This core carries the outermost row of magnets on a six-pole servo rotor. One sits at each end, the second turned end for end, so 3,000 are needed a year.

It is shrunk on a 35.035 mm shaft and clocked by an 8 mm key standing 3 mm proud. Six arc magnets sit on it, 20 mm long and 50° wide, with inner radius 40 and outer radius 44. Seen from the face toward the rotor's middle, the nearest magnet's centre lies 3.75° clockwise of the key. A ring with a 72 mm bore, 3 mm thick, closes the outer end and must finish flush.

The rotor runs at 3,000 rpm with 30 N m peak, a quarter of it on this row. It carries the magnets' flux, should have little inertia, and must take M6 × 8 set screws at its outer end for balancing.

Magnet seats, ribs, keyway and through holes all run along the axis, so a press can form them in one stroke. At 3,000 a year sintered steel saves milling each one, and it carries flux. Only the bore is ground, true to the magnet seats, and the balancing holes, blind and too slender to press, are drilled and tapped.

The core is 23 mm long: 20 mm under the magnets and a 3 mm step, 71.9 mm across, for the end ring. Ribs 1 mm high stand between the magnets with 0.1 mm of play at each side, so the magnets place themselves.

Six 9 mm holes on a 58 mm circle cut the inertia. They lie under the middles of the poles, out of the main flux path, and leave 3.6 mm above the keyway. Six M6 holes, 14 mm deep, lie between them, so balancing weight can go in every 60°.

The model, in CadQuery:

```python
"""Rotor end core. Carries the first row; turned end for end, the fourth."""

import math
import cadquery as cq

LEAD = 0.5  # lead-in chamfer
SHEET, SHEETS = 0.5, 160  # thickness and number of the stator's sheets; the rows of magnets share the length of their stack
STACK = SHEET * SHEETS
SLOTS = 36
POLES = 6
CORE_D, CORE_BORE, CORE_STEP_D, END_RING_T = 80, 35, 72, 3
CORE_HOLE_D, CORE_HOLE_PCD, CORE_EDGE_R = 9, 58, 0.4
BALANCE_TAP = 6
BALANCE_DEPTH = 14
RING_PLAY = 0.1
MAGNET_ARC = 50
MAGNET_ROWS = 4
MAGNET_L = STACK / MAGNET_ROWS
CORE_RIB, CORE_RIB_PLAY = 1, 0.1  # ribs between the poles place the magnets
POLE_ANGLE = 90  # a north pole stands over the keyways
SKEW = [(row - (MAGNET_ROWS - 1) / 2) * 360 / SLOTS / MAGNET_ROWS for row in range(MAGNET_ROWS)]  # the rows are stepped through one slot pitch, against cogging
KEY_W = 8
KEY_HUB = 3.3


def polar(r, angle):
    return r * math.cos(math.radians(angle)), r * math.sin(math.radians(angle))


def circle_of(pcd, count, start=0):
    return [polar(pcd / 2, start + 360 * k / count) for k in range(count)]


BALANCE_AT = circle_of(CORE_HOLE_PCD, POLES, POLE_ANGLE + SKEW[0] + 180 / POLES)


def holes(spots, d, depth):
    """Round holes upward from the end face."""
    return cq.Workplane("XY").pushPoints(spots).circle(d / 2).extrude(depth)


def bore_of(d, low, high):
    """A bore's outline from high to low, with a lead-in at both mouths."""
    return [(d / 2 + LEAD, high), (d / 2, high - LEAD), (d / 2, low + LEAD), (d / 2 + LEAD, low)]


def core_body(row, step):
    """The magnets' seats and the ribs between them, turned from the keyway by that row's skew."""
    half = 180 / POLES - MAGNET_ARC / 2 - math.degrees(2 * CORE_RIB_PLAY / CORE_D)
    root, top = CORE_D / 2 - CORE_RIB, CORE_D / 2 + CORE_RIB
    rib = (
        cq.Workplane("XY", origin=(0, 0, step))
        .polyline([polar(root, -half), polar(top, -half), polar(top, half), polar(root, half)])
        .close()
        .extrude(MAGNET_L)
        .edges("|Z")
        .edges(">X")
        .fillet(CORE_EDGE_R)
    )
    body = cq.Workplane("XY", origin=(0, 0, step)).circle(CORE_D / 2).extrude(MAGNET_L)
    for k in range(POLES):
        angle = POLE_ANGLE + SKEW[row] + 180 / POLES + 360 * k / POLES
        body = body.union(rib.rotate((0, 0, 0), (0, 0, 1), angle))
    return body


def core_holes(row):
    """For less inertia; they lie under the poles' middles, out of the flux."""
    return circle_of(CORE_HOLE_PCD, POLES, POLE_ANGLE + SKEW[row])


def keyway(bore, length, corner):
    depth = bore / 2 + KEY_HUB
    return (
        cq.Workplane("XY")
        .center(0, depth / 2)
        .rect(KEY_W, depth)
        .extrude(length)
        .edges("|Z")
        .edges(">Y")
        .fillet(corner)
    )


def core_blank(row, step):
    """The core of one row of magnets, with a step for the end ring."""
    length = step + MAGNET_L
    bore = (
        cq.Workplane("XZ")
        .polyline([(0, 0), (0, length), *bore_of(CORE_BORE, 0, length)])
        .close()
        .revolve(360, (0, 0, 0), (0, 1, 0))
    )
    return (
        core_body(row, step)
        .union(cq.Workplane("XY").circle((CORE_STEP_D - RING_PLAY) / 2).extrude(step))
        .cut(bore)
        .cut(keyway(CORE_BORE, length, CORE_EDGE_R))
        .cut(holes(core_holes(row), CORE_HOLE_D, length))
    )


result = core_blank(0, END_RING_T).cut(holes(BALANCE_AT, BALANCE_TAP, BALANCE_DEPTH))
```
